- Needed: 350 accessory rails a year, seven on each robot, for sights, lamps and cameras that clamp on.
- Accessories: they grip a MIL-STD-1913 profile, 21.2 mm across its flanks, with cross slots 5.3 mm wide and 3 mm deep at a 10 mm pitch. An accessory needs up to 100 mm of rail.
- Mounting faces: flat aluminium, at least 42 mm wide and 110 mm long, except on the turret lid: there a slanted edge, at 24° to the rail, passes 35.3 mm from the rail's centre. Each has four M3 threads, ±40 mm along and ±15 mm across from the rail's centre.
- Screws go in from outside, with the accessory off.
- Load: a 200 N knock, 50 mm above the face.
- Outdoors. Gloved hands slide along it.

The standard fixes the upper half, so the work lies in the foot. The threads are 30 mm apart across a rail 21.2 mm wide, so the foot spreads into four ears, 3 mm thick and 40 mm across in all. The M3 heads then lie 1.5 mm outside the flanks, where a straight key reaches them. On the turret lid the corner of one ear overhangs the slanted edge by 0.7 mm. Its screw sits 5.2 mm inside that edge, so the head still bears fully and the ear can stay as it is. A knock of 200 N × 50 mm, over the 30 mm between the rows, pulls 333 N on two screws.

A neck 15.6 mm wide lifts the profile to 12 mm, so that clamp jaws fit under the flanks. Nine slots fill the 100 mm.

An extrusion would still need its slots and ears milled, and 35 m a year doesn't repay a die. I mill the rail from aluminium bar, undercut the flanks with disc and dovetail cutters, and tumble it so that the slots don't catch gloves.

CAD program (FreeCAD, mm):

```python
"""Rail."""

import FreeCAD as App
import Part
from FreeCAD import Vector

CLEARANCE = {3: 3.4, 4: 4.5, 5: 5.5, 6: 6.6, 8: 9, 10: 11}
RAIL_L, RAIL_W, RAIL_H, RAIL_NECK, RAIL_FOOT, RAIL_SLOT, RAIL_PITCH = 100, 21.2, 12, 15.6, 3, 5.3, 10  # MIL-STD-1913
RAIL_SCREWS = [(u, v) for u in (-40, 40) for v in (-15, 15)]


def mirrored(side):
    return [*side, *[(-x, y) for x, y in reversed(side)]]


def prism(points, direction):
    return Part.Face(Part.makePolygon([*points, points[0]])).extrude(direction)


def upright(shape, wanted):
    """The vertical edges whose distance from the middle, along x, is wanted."""
    return [e for e in shape.Edges if e.BoundBox.ZLength > RAIL_FOOT / 2 and wanted(abs(e.CenterOfMass.x))]


neck, edge, flank = RAIL_NECK / 2, RAIL_W / 2, (RAIL_W - RAIL_NECK) / 2
profile = mirrored([(neck, RAIL_FOOT), (neck, RAIL_H - 2 * flank - 0.5), (edge, RAIL_H - flank - 0.5), (edge, RAIL_H - flank), (neck, RAIL_H)])
rail = prism([Vector(-RAIL_L / 2, y, z) for y, z in profile], Vector(RAIL_L, 0, 0))
slots = [
    Part.makeBox(RAIL_SLOT, 2 * RAIL_W, 4, Vector(x - RAIL_SLOT / 2, -RAIL_W, RAIL_H - 3))
    for x in range(-4 * RAIL_PITCH, 5 * RAIL_PITCH, RAIL_PITCH)
]
rail = rail.cut(slots)

ear = [(RAIL_L / 2, 13), (44, 20), (36, 20), (26, 11)]
foot = prism([Vector(x, y, 0) for x, y in mirrored([*[(x, -y) for x, y in reversed(ear)], *ear])], Vector(0, 0, RAIL_FOOT))
foot = foot.makeFillet(3, upright(foot, lambda x: x > 30))  # outside corners
foot = foot.makeFillet(5.5, upright(foot, lambda x: abs(x - 26) < 1e-4))  # inside corners
foot = foot.cut([Part.makeCylinder(CLEARANCE[3] / 2, RAIL_FOOT + 2, Vector(x, y, -1)) for x, y in RAIL_SCREWS])

result = rail.fuse(foot).removeSplitter()
Part.show(result)
```
